A round battery, Ø120 and 2.5 kg, slides forward into an underwater vehicle until its nose enters the hub. Held only at the back, the nose sags, and its connector would meet the hub's off centre. Design a small guide that lifts it in time.

Two Ø6 aluminium rods run below the battery, 26.5 mm either side of the axis and 60 mm under it; one guide goes on each. Measure along the rods from the hub's rear face, rearward positive. A clamp fills the rod up to -1 mm, and a Ø3 hole centred at 28.5 mm must stay free. The rods may have small blind holes.

The battery's front spigot is Ø103.6 and stands 11.3 mm ahead of its full Ø120, whose front edge has a 0.8 mm chamfer at 45°. It enters a Ø104 recess, and the chamfers catch 1.6 mm of error. The connectors meet when the spigot's tip is at 2.3 mm. Each guide carries about 7 N, wet and sandy. Make 4,000 a year.

The rod's axis is √(26.5² + 60²) = 65.6 mm from the battery's, so a bare rod leaves 2.6 mm of gap and the nose can sag 2.8 mm. That is more than the chamfers catch. A saddle on the battery's side of the rod, 5.2 mm in radius, cuts the gap to 0.4 mm and the sag to about the same.

Its rear end is a ramp of about 7°, from 26.5 to 15 mm. The ramp starts with a step 0.7 mm above the rod, which the 0.8 mm chamfer on the battery's edge rides over. The battery's body is fully lifted at 15 mm, when the spigot's tip is at 3.7 mm, 1.4 mm before the connectors meet.

Acetal slides well on anodised metal when wet and doesn't swell much. The saddle is moulded, about 5.6 mm wide at its foot, with sides drafted 1°. Two pegs, Ø2.59, press into Ø2.5 blind holes in the rod. Two of them keep it from turning, and no screw head stands in the battery's way.

CAD program (FreeCAD, mm):

```python
"""Battery skid, about the axis of a lower rod. Its ramp lifts the battery's nose to the hub before the connectors meet.

z runs rearward from a point 12 mm behind the hub's rear face, and y is up.
"""

import math
import FreeCAD as App
import Part
from FreeCAD import Vector


def tan(degrees):
    return math.tan(math.radians(degrees))


DRAFT = 1.0
ROD_D = 6
SKID_R, SKID_HALF, SKID_FORE, SKID_KNEE, SKID_AFT = 5.2, 2.8, -11.5, 3, 14.5  # about a lower rod, 0.4 clear of the battery
SKID_PEGS = (-7.5, 6.5)
SKID_PEG_HOLE = 2.5


def both_sides(points):
    """An outline that is symmetric in u, from its right half."""
    return [*points, *((-u, v) for u, v in reversed(points) if u)]


r, peg_r = ROD_D / 2, SKID_PEG_HOLE / 2 + 0.045

skid = Part.makeCylinder(SKID_R, SKID_KNEE - SKID_FORE, Vector(0, 0, SKID_FORE))
skid = skid.fuse(Part.makeCone(SKID_R, r + 0.7, SKID_AFT - SKID_KNEE, Vector(0, 0, SKID_KNEE)))
skid = skid.cut(Part.makeCylinder(r, SKID_AFT - SKID_FORE + 2, Vector(0, 0, SKID_FORE - 1)))

points = both_sides([(SKID_HALF, 0), (SKID_HALF - SKID_R * tan(DRAFT), SKID_R + 1)])
outline = Part.makePolygon([Vector(u, v, -20) for u, v in [*points, points[0]]])
skid = skid.common(Part.Face(outline).extrude(Vector(0, 0, 40)))

up = Vector(0, 1, 0)
for z in SKID_PEGS:
    tip = Part.makeCone(peg_r - 0.3, peg_r, 0.5, Vector(0, 0, z), up)
    pin = tip.fuse(Part.makeCylinder(peg_r, r + 0.3 - 0.5, Vector(0, 0.5, z), up))
    skid = skid.fuse(pin)

result = skid.removeSplitter()
Part.show(result)
```
